This plate spreads the reaction of a hand exoskeleton over the back of the hand; ten are needed a year. Measure from its top face at the index-side edge, x toward the elbow and y toward the little finger. The hand's back is flat to about y 18, then falls away by 25°. A 4 mm metal tongue lies on top over x 33 to 49.5 and y 0 to 17.8, held by M2.5 screws at x 36 and 43, y 3 and 15, and tips about x with up to 3.4 N m. A 3 mm knuckle plate lies beneath the front, ends at x 11, and hangs on M2.5 screws at (-10, 4) and (1, 9); it must shift 3 mm toward the elbow to suit the hand. Foam is bonded below, and 1 mm hook tape on top covers x 18 to 53 from y 18. A palm strap lies under the foam, over about x 2 to 31, and is sewn on through the plate along y 12. The hand leaves about 85 by 50 mm.

The tipping moment decides the thickness. Two screws 14.8 mm from the tongue's far edge share 3,400 N mm, which is 115 N each, so they need long threaded inserts. I make the plate 5.5 mm thick there, with 3.5 mm holes for 5 mm inserts.

Ahead of x 14 it steps down to 2.5 mm. The 3 mm knuckle plate fits under that step, so the two undersides are flush for the foam, and its rear edge can move from x 11 to 14. Two slots, 6 mm long and 2.9 mm wide, give its screws the same 3 mm.

The plate follows the hand with a 25 mm radius on top. A recess 1 mm deep sinks the hook tape flush. Five 1.6 mm holes for the palm strap's stitches run in a row at y 12, from x 16 to 28. A hole at x 12 would open ahead of the step, and its stitch would stop the knuckle plate after less than 2 mm of the 3 mm it needs. So the row starts behind the step, with its holes 3 mm apart, which leaves 1.2 mm of wall to the step and 1.4 mm between holes.

Powder-printed PA12 gives the curve, step and recess in one piece. A mould for ten plates a year would not pay.

CAD program (CadQuery, mm):

```python
"""Dorsal plate."""

import math
import cadquery as cq

FAR = 120
CLEAR = {1.6: 1.8, 2: 2.2, 2.5: 2.7, 3: 3.4, 4: 4.5}


def turned(u, v, angle):
    """The point (u, v), turned anticlockwise about the origin."""
    c, s = math.cos(math.radians(angle)), math.sin(math.radians(angle))
    return u * c - v * s, u * s + v * c


ARCH_Y, ARCH_R, ARCH_ANGLE, ARCH_L = 24, 25, 25, 22
PLATE_T = 2.5
KNUCKLE_PLATE_T = 3
PLATE_UNDER = -PLATE_T - KNUCKLE_PLATE_T
DORSAL_PLAN = [(-19, 0, 2), (52, 0, 2), (57, 42, 4), (18, 42, 6), (7, 20, 10), (-11, 11, 6)]
DORSAL_STEP_X, PLATE_SLOT_L = 14, 6
PLATE_SCREWS, TONGUE_SCREWS = [(-10, 4), (1, 9)], [(x, y) for x in (36, 43) for y in (3, 15)]
INSERT_D = 3.5
SEWING_D, SEWING_HOLES = 1.6, [(x, 12) for x in range(16, 30, 3)]  # all behind the step, clear of the knuckle plate's travel


def on_arch(length, depth):
    """The point at a length down the arch's slope and a depth under its surface."""
    y, z = turned(length, -depth, -ARCH_ANGLE)
    return ARCH_Y + y, z


# Each runs from a y on the flat to a length down the slope
ARCH = (0, ARCH_L)
HOOK_T = 1
HOOK_TAPE = (18, 17)
HOOK_TAPE_X = (18, 53)


def strip(path, near, far, x, width):
    """A strap or plate that lies between two depths under the arch, from x onwards."""
    start, length = path
    bend = ARCH_R * math.tan(math.radians(ARCH_ANGLE / 2))
    return (
        cq.Workplane("YZ", origin=(x, 0, 0))
        .moveTo(start, -far)
        .lineTo(ARCH_Y - bend, -far)
        .tangentArcPoint(on_arch(bend, far), relative=False)
        .lineTo(*on_arch(length, far))
        .lineTo(*on_arch(length, near))
        .lineTo(*on_arch(bend, near))
        .tangentArcPoint((ARCH_Y - bend, -near), relative=False)
        .lineTo(start, -near)
        .close()
        .extrude(width)
    )


outline = cq.Workplane("XY").polyline([(x, y) for x, y, _ in DORSAL_PLAN]).close().extrude(FAR / 2, both=True)
for x, y, r in DORSAL_PLAN:
    outline = outline.edges(cq.selectors.NearestToPointSelector((x, y, 0))).fillet(r)

plate = (
    strip(ARCH, 0, PLATE_T, -FAR / 2, FAR)
    .union(strip(ARCH, PLATE_T, -PLATE_UNDER, DORSAL_STEP_X, FAR / 2))
    .intersect(outline)
)
plate = (
    plate.copyWorkplane(cq.Workplane("XY"))
    .pushPoints([(x + PLATE_SLOT_L / 4, y) for x, y in PLATE_SCREWS])
    .slot2D(PLATE_SLOT_L, CLEAR[2.5] + 0.2)
    .cutBlind(PLATE_UNDER)
    .pushPoints(SEWING_HOLES)
    .circle(SEWING_D / 2)
    .cutBlind(PLATE_UNDER)
    .pushPoints(TONGUE_SCREWS)
    .circle(INSERT_D / 2)
    .cutBlind(PLATE_UNDER)
    .cut(strip(HOOK_TAPE, 0, HOOK_T, HOOK_TAPE_X[0], HOOK_TAPE_X[1] - HOOK_TAPE_X[0]))
)

result = plate
```
